- Bottles, racks and boxes stand on these wires, which form the deck of a refrigerator shelf. There are 39 side by side, at 11 mm pitch, on each of three shelves.
- Datum: front face of the shelf's front rod. The wire lies across five supports and is joined to each. Their centre lines are at 3, 138, 273, 408 and 422 mm; the first and last are round rods, 6 mm thick.
- A further rod lies across the wires' tops at 3 mm.
- The rear rod's back face, at 425 mm, rests against a flat cover when the shelf is home. The wire must not touch that cover.
- Load: 45 kg spread over the shelf, or 11.3 N a wire.
- Cold, damp air, spills, and wiping with detergent or 70% ethanol.
- 1,404,000 a year.

With 1.4 million a year, each wire should be no more than a straight cut length: 2.5 mm round S355, 424 mm long.

- **Length.** It starts flush with the front rod's face, so no end sticks out toward the hand. It stops 1 mm short of the rear rod's back face, so the rod meets the cover and the wire does not.
- **Strength.** The longest span is 135 mm and carries 11.3 × 135 / 419 = 3.6 N. Bending stress is 3.6 × 135 / 8 / 1.53 = 40 MPa, against a yield of 355 MPa. The margin is there for heavy ware that stands on only a few wires.
- **Gaps.** At 11 mm pitch, 8.5 mm stays open between wires for the air.
- **Joining.** A round wire touches each crossing support at a small spot or on a short line, which suits resistance welding. The powder coat, 100 µm, goes on after welding and covers the cut ends and welds.

The part in FreeCAD (millimetres):

```python
"""Shelf wire."""

import FreeCAD as App
import Part
from FreeCAD import Vector

COVER_Y = 432
SHELF_FRONT = 10
ROD_D = 6
WIRE_D = 2.5
SHELF_REAR = COVER_Y - ROD_D / 2
WIRE_L = SHELF_REAR - SHELF_FRONT + 5

result = Part.makeCylinder(WIRE_D / 2, WIRE_L, Vector(0, 0, 0), Vector(0, 0, 1))
Part.show(result)
```
